Between a robot's tool flange and its torch's crash sensor we need a connecting piece, 40 a year. Take the flange's face and axis as datum, with its pin hole at 0°. The flange has a 40 mm bore, free for 6 mm, four M6 threads 9 mm deep on a 63 mm circle at 45°, and the 6 mm pin hole on the same circle. The sensor is 108 mm across, with a 48 mm pilot 1.8 mm high, a 6 mm pin hole on a 63 mm circle at 180°, and six M5 screws on an 88 mm circle, starting at 30°, that reach 9 mm past its face. A 16 mm torch cable and a 4 mm lead pass through the middle. Torque peaks at 18 N m; keep the faces within 15 mm, and the weight low.

Two hole patterns have to meet in a short, light disc that always goes back to the same place. I turn it from 6061-T6, 108 mm across like the sensor, with 11 mm between the faces.

The thickness comes from the screws. The M5 screws need 9 mm of thread. The M6 heads are sunk 6.5 mm, out of the sensor's way, and 4.5 mm remain under them.

A spigot 5 mm high centres the disc in the flange's bore, and a 2 mm deep recess takes the sensor's pilot. The recess has 0.1 mm of room, so that pilot and pin can enter together. Two pressed 6 mm pins, one up at 0° and one down at 180°, fix the angle. At 18 N m a pin carries 18 / 0.0315 = 570 N.

The 34 mm bore passes cable and lead loosely. A bevel on the flange's side takes off weight outside the screws. The disc is painted black on its rim and bevel only. Faces, spigot, recess and holes are masked: a coat of 0.05 mm would make the spigot 0.1 mm thicker, and it has only 0.03 mm of play in the flange.

The part in CadQuery (millimetres):

```python
"""Sensor adapter. The sensor's face lies on z = 0 and the flange's, the brief's datum, on z = 11; the pin hole at 0 degrees is on +X."""

import cadquery as cq

CLEAR = 6.6
HEAD_BORE = 11
LEAD_IN = 0.5
TIGHT = 0.02

HEAD_D = 108
FLANGE_BORE = 40
FLANGE_CIRCLE = 63
FLANGE_PIN = 6
ADAPTER_T = 11
SENSOR_BORE = 34
SENSOR_PILOT = (48, 2)
ADAPTER_SEAT = SENSOR_PILOT[0] + 0.1
# the half section, as (diameter, z) corners
ADAPTER = [
    (SENSOR_BORE + 1, SENSOR_PILOT[1]),
    (ADAPTER_SEAT, SENSOR_PILOT[1]),
    (ADAPTER_SEAT, LEAD_IN),
    (SENSOR_PILOT[0] + 1, 0),
    (HEAD_D - 1, 0),
    (HEAD_D, LEAD_IN),
    (HEAD_D, ADAPTER_T - 6),
    (HEAD_D - 12, ADAPTER_T),
    (FLANGE_BORE - 0.03, ADAPTER_T),
    (FLANGE_BORE - 0.03, ADAPTER_T + 4.5),
    (FLANGE_BORE - 1, ADAPTER_T + 5),
    (SENSOR_BORE + 1, ADAPTER_T + 5),
    (SENSOR_BORE, ADAPTER_T + 4.5),
    (SENSOR_BORE, SENSOR_PILOT[1] + LEAD_IN),
]
ADAPTER_SCREWS = (CLEAR, HEAD_BORE, 6.5)
ADAPTER_THREADS = 5
ADAPTER_PINS = FLANGE_PIN - TIGHT

piece = (
    cq.Workplane("XZ")
    .polyline([(d / 2, z) for d, z in ADAPTER])
    .close()
    .revolve(360, (0, 0), (0, 1))
)

# all holes open toward the sensor
piece = (
    piece.faces("<Z").workplane(origin=(0, 0, 0))
    .polarArray(FLANGE_CIRCLE / 2, 45, 360, 4)
    .cboreHole(*ADAPTER_SCREWS)
)
piece = (
    piece.faces("<Z").workplane(origin=(0, 0, 0))
    .polarArray(88 / 2, 30, 360, 6)
    .hole(ADAPTER_THREADS)
)
piece = (
    piece.faces("<Z").workplane(origin=(0, 0, 0))
    .polarArray(FLANGE_CIRCLE / 2, 0, 360, 2)
    .hole(ADAPTER_PINS)
)

result = piece
```
